Two field cables, each 11.6 mm across at 125 V DC, enter a generator's hood through a notch in a window's screen, and this piece closes the notch beside them so that no finger gets to the bare lugs close behind it. Angles count from the window's middle and heights from its sill: the notch runs from −3.7° to 19.1° and up to 51, the hood's 4 mm steel wall has an inner radius of 270 and can be tapped below the sill, and a frame screw's tip reaches the wall's inner face at 9.6°, 8 below the sill. A fixed plate already covers everything beyond 10.5° and holds half of a 25 hole for the cables, centred on that edge at height 30; this piece must come off with the cables in place, and 50 a year are needed.

Bare lugs are close behind it and the cables rest on its edge, so the guard is an insulating sheet: flame-retardant polycarbonate, 4 thick, cut and then curved hot to the wall's 270. At 50 a year that needs no mould.

It runs from −5.1° to the fixed plate, less a gap of 0.4, and up to 58, so it laps the notch by about 7 at the side and top. Its straight edge holds the other half of the 25 hole. It can therefore be slid up to the cables after they are connected.

A foot reaches 20 below the sill. Two 4.5 holes there take M4 screws from inside, and a third clears the frame screw's tip.

CAD program (OpenSCAD, mm):

```openscad
// Cable guard.

$fn = 96;

CLEAR_4 = 4.5;
ARM_W = 224;
SHELL_T = 4;
HOOD_R = 274;
WINDOW_COUNT = 4;
WINDOW_FIRST = 0;
WINDOW_ARC = 54;
WINDOW_SILL = 623;
WINDOW_HIGH = 226;
WINDOW_COLUMNS = 14;
WINDOW_ROWS = 26;
WINDOW_SCREWS = [4, 4];
FRAME_W = 16;
NOTCH_FIRST = 6;
NOTCH_COLUMNS = 6;
NOTCH_ROWS = 6;
// no finger passes beside the cables
GUARD_T = 4;
GUARD_LAP = 6;
GUARD_FOOT = 20;
GUARD_SPLIT = 0.4;
GUARD_HOLE_D = 25;
GUARD_HOLE_Z = 653;
GUARD_SCREW_AS = [-2.5, 5, 13.5, 18.5];  // from the middle of the cables' window; the screws end behind its frame
GUARD_R = HOOD_R - SHELL_T;
CONDUIT_D = 32;
CONDUIT_R = 704;
CONDUIT_A = 270 + asin((ARM_W + CONDUIT_D) / 2 / CONDUIT_R);  // the cables' bearing, on which the split and their hole lie
CABLE_WINDOW_A = WINDOW_FIRST + 360 * (WINDOW_COUNT - 1) / WINDOW_COUNT;

side = -1;
eps = 0.1;

function degrees(a) = a * 180 / PI;

function frame_arc(margin = FRAME_W) = WINDOW_ARC + 2 * degrees(margin / HOOD_R);

// Bearing from the window's middle and height above its sill of each frame screw.
function screw_spots() =
    let (columns = WINDOW_SCREWS[0], rows = WINDOW_SCREWS[1])
    [for (i = [0 : columns - 1], k = [0 : rows - 1])
        if (i == 0 || i == columns - 1 || k == 0 || k == rows - 1)
            [(i / (columns - 1) - 0.5) * frame_arc(FRAME_W / 2),
             k / (rows - 1) * (WINDOW_HIGH + FRAME_W) - FRAME_W / 2]];

// Middle bearing, degrees and height of the opened slots, with a margin at their sides and top.
function notch_span(margin) =
    let (step = WINDOW_ARC / WINDOW_COLUMNS, rise = WINDOW_HIGH / WINDOW_ROWS)
    [(NOTCH_FIRST + NOTCH_COLUMNS / 2) * step - WINDOW_ARC / 2,
     NOTCH_COLUMNS * step + 2 * degrees(margin / HOOD_R),
     NOTCH_ROWS * rise + margin];

// The last hole clears the tip of a frame screw.
function guard_hole_angles() = concat(
    GUARD_SCREW_AS,
    [for (s = screw_spots())
        if (s[1] < 0 && s[0] > GUARD_SCREW_AS[0] && s[0] < GUARD_SCREW_AS[len(GUARD_SCREW_AS) - 1]) s[0]]);

// A place with z pointing outward and y up.
module outward(angle, r = 0, z = 0) {
    rotate([0, 0, angle]) translate([r, 0, z]) rotate([90, 0, 90]) children();
}

module notch(outer, inner, margin, foot = 0) {
    span = notch_span(margin);
    rotate([0, 0, span[0] - span[1] / 2])
        rotate_extrude(angle = span[1], $fn = 1080)
            translate([inner, -foot]) square([outer - inner, span[2] + foot]);
}

module hole(d, depth) {
    translate([0, 0, -depth]) cylinder(d = d, h = depth + eps);
}

difference() {
    notch(GUARD_R, GUARD_R - GUARD_T, GUARD_LAP, GUARD_FOOT);

    outward(CONDUIT_A - CABLE_WINDOW_A, GUARD_R, GUARD_HOLE_Z - WINDOW_SILL)
        hole(GUARD_HOLE_D, 2 * GUARD_T);

    for (a = guard_hole_angles())
        outward(a, GUARD_R, -FRAME_W / 2) hole(CLEAR_4, 2 * GUARD_T);

    // the other side of the split
    rotate([0, 0, CONDUIT_A - CABLE_WINDOW_A + 90 * side])
        translate([GUARD_SPLIT / 2 - GUARD_R, 0, -GUARD_R])
            cube([GUARD_R, GUARD_R + 1, 2 * GUARD_R]);
}
```
